- Closes the oil-filled gear chamber on the side of a robot's wrist and takes knocks from fixtures.
- Datum: the tilt axis and the housing's milled face, square to it; x forward.
- The face is an octagon about 135 mm across flats, drawn out at the rear to x = -103. Its round opening is 121 mm.
- Tapped M4 holes: six on a 133 mm circle, at 22.5°, 67.5° and 112.5° to either side of x, and one at x = -88.
- On the axis, an M8 screw head, 13 mm across and turning with the gear, stands 4 mm out of the face.
- Oil inside, sealed with liquid gasket; spatter and coolant outside.
- It comes off to reach the gears. 600 a year.

The lid has to be oil-tight, clear a turning screw head and survive a bump. A flat plate would foul the head, so it is a shallow dish: sand-cast A356, faced on the joint and drilled.

The hollow is 11 mm deep, which leaves 7 mm over the screw head, and the roof above it is 8 mm thick. The hollow's mouth is about 103 mm across, so the rim overlaps the housing's 121 mm opening and rests flat on the land round it.

The outline follows the housing, 134 mm across flats with the same tail to the rear, just inside the housing's edge. Above a 5 mm rim the sides slope in to 120 mm at the top, 19 mm above the face, so a fixture slides off and the pattern draws easily.

The seven screws sit in 14 mm scallops cut down to a 3 mm flange. Short M4 screws reach the housing there, and a driver gets in straight.

CAD program (build123d, mm):

```python
"""Wrist cover. z runs outward along the tilt axis from the wrist's centre, and the housing's milled face lies at z = 127."""

import math
from typing import NamedTuple
from build123d import *

X, Y, Z = Vector(1, 0, 0), Vector(0, 1, 0), Vector(0, 0, 1)
SHOULDER_AHEAD, SHOULDER_HIGH = 150, 525
UPPER_ARM_LENGTH = 790
ELBOW_RISE = 250
FOREARM_REACH = 1040
SHOULDER = Vector(SHOULDER_AHEAD, 0, SHOULDER_HIGH)
ELBOW = SHOULDER + Z * UPPER_ARM_LENGTH
ROLL = ELBOW + Z * ELBOW_RISE  # on the forearm's roll axis, above the elbow's axis
WRIST = ROLL + X * FOREARM_REACH
STOCK = 3
PITCH = {3: 0.5, 4: 0.7, 5: 0.8, 6: 1, 8: 1.25, 10: 1.5, 12: 1.75}  # ISO 261
CLEARANCE = {3: 3.4, 4: 4.5, 5: 5.5, 6: 6.6, 8: 9, 10: 11, 12: 13.5}  # ISO 273
COUNTERBORE = {3: 6.5, 4: 8, 5: 10, 6: 12, 8: 15, 10: 18, 12: 20}


def plane(origin, out, x_dir=None):
    """A working face through origin that looks toward out."""
    return Plane(origin, x_dir=x_dir if x_dir is not None else Y if abs(out.X) > 0.5 else X, z_dir=out)


def polar(radius, angle):
    return radius * math.cos(math.radians(angle)), radius * math.sin(math.radians(angle))


def circle_of(diameter, count, start=0):
    return [polar(diameter / 2, start + 360 * k / count) for k in range(count)]


def corners(width, height, x=0, y=0):
    return [(x + i * width / 2, y + j * height / 2) for i, j in ((-1, -1), (1, -1), (1, 1), (-1, 1))]


class Flat(NamedTuple):
    """A milled face or window: all inside the outline goes, from the face up to height."""
    face: Plane
    outline: list
    height: float
    radius: float = 0


class Bore(NamedTuple):
    """A stepped bore under a face. Steps are (diameter, depth), and (diameter, depth, lead-in) where something fits."""
    face: Plane
    steps: list
    above: float = 0  # metal that stands over the face
    spots: list = [(0, 0)]


class Screws(NamedTuple):
    """A pattern of ISO 4762 screws. The heads bear on face, and the thread begins grip below it."""
    face: Plane
    spots: list
    size: int
    length: int
    grip: float
    sunk: float = 0  # depth of the counterbore
    past: float = 0  # more depth, where the tap goes through

    @property
    def places(self):
        return [self.face.location * Pos(x, y) for x, y in self.spots]

    @property
    def thread_depth(self):
        return self.length - self.grip + 2 * PITCH[self.size] + self.past

    @property
    def drill_depth(self):
        return self.thread_depth + 2 * PITCH[self.size]


TILT_AXIS = plane(WRIST, -Y)
HOUSING_OUTER = 127
LID_TOP, LID_FLATS, LID_TAIL, LID_RIM = 146, (134, 120), -102, 5
HOUSING_FACE = Flat(TILT_AXIS.offset(HOUSING_OUTER), corners(200, 160, -20), STOCK)
LID_FACE = Flat(plane(HOUSING_FACE.face.origin, Y), corners(190, 150, -17), STOCK)
LID_ROOM, LID_SCALLOP = (104, 11), 14
LID_SCREWS = Screws(HOUSING_FACE.face.offset(LID_RIM - 2), [p for p in circle_of(133, 8, 22.5) if p[0] > -50] + [(-88, 0)], 4, 10, LID_RIM - 2, 17)


def set_in(points, inset):
    """An outline, counter-clockwise, with every side moved inward."""
    area = sum(a[0] * b[1] - a[1] * b[0] for a, b in zip(points, points[1:] + points[:1]))
    ring = [Vector(*p) for p in (points if area > 0 else points[::-1])]
    inward = [Z.cross(b - a).normalized() for a, b in zip(ring, ring[1:] + ring[:1])]
    return [tuple(p + (m + n) * (inset / (1 + m.dot(n))))[:2] for p, m, n in zip(ring, inward[-1:] + inward, inward)] if inset else [tuple(p)[:2] for p in ring]


def sketch(face, points, radius=0, inset=0):
    with BuildSketch(face) as outline:
        Polygon(*set_in(points, inset), align=None)
        if radius:
            fillet(outline.vertices(), radius)
    return outline.sketch


def discs(face, diameter, spots=((0, 0),)):
    with BuildSketch(face) as outline:
        with Locations(*spots):
            Circle(diameter / 2)
    return outline.sketch


def octagon(flats):
    return circle_of(flats / math.cos(math.pi / 8), 8, 22.5)


def revolved(profile, axis=Plane.XY):
    with BuildPart() as body:
        revolve(sketch(Plane.XZ, profile), axis=Axis.Z)
    return body.part.moved(axis.location)


def within(frame, face):
    """A face of the product, in the coordinates of the piece that stands at frame."""
    place = frame.location if isinstance(frame, Plane) else Location(frame)
    return Plane(place.inverse() * face.location)


def cut_round(frame, face, spots, profile):
    cutter = revolved([p for p, q in zip(profile, profile[1:] + profile[:1]) if p != q])
    with Locations(*[within(frame, face).location * Pos(*spot) for spot in spots]):
        add(cutter, mode=Mode.SUBTRACT)


def mill(frame, *flats):
    for flat in flats:
        extrude(sketch(within(frame, flat.face), flat.outline, flat.radius), amount=flat.height, mode=Mode.SUBTRACT)


def bore(frame, *bores):
    for hole in bores:
        profile, top = [(0, hole.above)], hole.above
        for diameter, depth, *lead in hole.steps:
            r = diameter / 2
            profile += [(r + lead[0], top), (r, top - lead[0]), (r, -depth)] if lead else [(r, top), (r, -depth)]
            top = -depth
        cut_round(frame, hole.face, hole.spots, profile + [(0, top)])


def clearance(screws):
    head = [(COUNTERBORE[screws.size], 0)] if screws.sunk else []
    return Bore(screws.face, head + [(CLEARANCE[screws.size], screws.grip)], screws.sunk, screws.spots)


def lid_outline(flats, tail=None):
    """An octagon; with tail its rear side is drawn out to there."""
    return [(tail if tail and x < 1 - flats / 2 else x, z) for x, z in octagon(flats)]


def wrist_cover_skin():
    with BuildPart() as skin:
        rim = lid_outline(LID_FLATS[0], LID_TAIL)
        rows = ((HOUSING_OUTER - STOCK, rim, -0.5), (HOUSING_OUTER + LID_RIM, rim, 0), (LID_TOP, lid_outline(LID_FLATS[1]), 0))
        loft([sketch(Plane.XY.offset(z), points, inset=inset) for z, points, inset in rows], ruled=True)
    return skin.part


def wrist_cover_room():
    with BuildPart() as room:
        extrude(discs(Plane.XY.offset(HOUSING_OUTER - STOCK), LID_ROOM[0]), amount=LID_ROOM[1] + STOCK, taper=10)
        fillet(room.edges().sort_by(Axis.Z)[-1], 3)
    return room.part


LID_HOLES = Bore(LID_SCREWS.face, [(LID_SCALLOP, 0), clearance(LID_SCREWS).steps[-1]], LID_SCREWS.sunk, LID_SCREWS.spots)

with BuildPart() as cover:
    add(wrist_cover_skin())
    add(wrist_cover_room(), mode=Mode.SUBTRACT)
    mill(TILT_AXIS, LID_FACE)
    bore(TILT_AXIS, LID_HOLES)

result = cover.part
```
